Across the front of a patrol robot runs a rubber contact edge that stops it on a touch, and this part is the stiff backing that the edge is bonded to. The edge is 19 mm high and 24 mm deep. Two brackets meet the backing from behind in one vertical plane, with 4.5 mm holes at 82 and 102 mm on each side of the centre line. The front wheels steer about upright axes 82 mm behind that plane and 255 mm out; turned across, they reach 320 mm from the centre line, which the backing must cover. At its height they sweep a radius of 54 mm round those axes. Someone may push with 200 N rearward 311 mm out, near either end. It works outdoors, and 50 are built each year.

The end push decides the section. From the outer screw the lever is 311 - 102 = 209 mm, which gives 41.8 N m. A flat bar 12.7 mm deep and 19.05 mm high, less a 4 mm hole, has a modulus of about 405 mm³, so it sees 103 MPa, well inside what 6061-T6 bears. The height also matches the rubber edge.

Stock bar, bent cold and powder-coated, needs no tooling of its own. The middle is straight for 410 mm, so all four screws meet a flat face. Beyond it the bar bends back by 24° on a 100 mm radius and runs on for 85 mm. The ends reach 323 mm from the centre line, past the turned wheels, and face partly outward, so the edge also feels a glancing touch. The swept part still passes 63 mm from the steering axes.

The M4 threads are blind, 8.5 mm deep, which leaves the bonding face whole.

The part in FreeCAD (millimetres):

```python
"""Bumper bar. The origin is on the floor, on the centre line, 322 mm behind the plane where the brackets meet the bar; -x is the front."""

import math
import FreeCAD as App
import Part
from FreeCAD import Vector

AFT = Vector(1, 0, 0)
BOTH = (-1, 1)


def sin(degrees):
    return math.sin(math.radians(degrees))


def cos(degrees):
    return math.cos(math.radians(degrees))


PITCH = {3: 0.5, 4: 0.7, 5: 0.8, 6: 1}  # ISO metric coarse
BUMPER_X = -322
BUMPER_Z = 143
BUMPER_W = 12.7
BUMPER_H = 19.05
BUMPER_RUNS = (410, 85)
BUMPER_SWEEP = 24
BUMPER_R = 100
BUMPER_Y = 64
ZED_HOLES = (18, 38)


def at_x(x, spots):
    return [Vector(x, y, z) for y, z in spots]


def holes(spots, way, d, depth):
    """Holes from spots on a face whose normal is way."""
    return [Part.makeCylinder(d / 2, depth, spot, -way) for spot in spots]


def tapped(spots, way, size, depth):
    """Blind threads, with three pitches of drilled hole under them."""
    return holes(spots, way, size, depth) + holes(spots, way, size - PITCH[size], depth + 3 * PITCH[size])


EDGE_SCREWS = [(s * (BUMPER_Y + d), BUMPER_Z) for s in BOTH for d in ZED_HOLES]


def bumper_side(r):
    """One long side of the bar's underside, with radius r in the bends: its edges from -y to +y, and its two ends."""
    middle, wing = BUMPER_RUNS
    centre_x = BUMPER_X - BUMPER_W / 2 + BUMPER_R

    def point(s, angle, run=0):
        x = centre_x - r * cos(angle) + run * sin(angle)
        y = middle / 2 + r * sin(angle) + run * cos(angle)
        return Vector(x, s * y, BUMPER_Z - BUMPER_H / 2)

    near_end, far_end = [point(s, BUMPER_SWEEP, wing) for s in BOTH]
    edges = [
        Part.LineSegment(near_end, point(-1, BUMPER_SWEEP)).toShape(),
        Part.Arc(point(-1, BUMPER_SWEEP), point(-1, BUMPER_SWEEP / 2), point(-1, 0)).toShape(),
        Part.LineSegment(point(-1, 0), point(1, 0)).toShape(),
        Part.Arc(point(1, 0), point(1, BUMPER_SWEEP / 2), point(1, BUMPER_SWEEP)).toShape(),
        Part.LineSegment(point(1, BUMPER_SWEEP), far_end).toShape(),
    ]
    return edges, (near_end, far_end)


front, front_ends = bumper_side(BUMPER_R + BUMPER_W / 2)
back, back_ends = bumper_side(BUMPER_R - BUMPER_W / 2)
near_cap, far_cap = [Part.LineSegment(a, b).toShape() for a, b in zip(front_ends, back_ends)]
profile = Part.Face(Part.Wire(front + [far_cap] + back[::-1] + [near_cap]))

bar = profile.extrude(Vector(0, 0, BUMPER_H))
for hole in tapped(at_x(BUMPER_X, EDGE_SCREWS), AFT, 4, 8.5):
    bar = bar.cut(hole)

result = bar.removeSplitter()
Part.show(result)
```
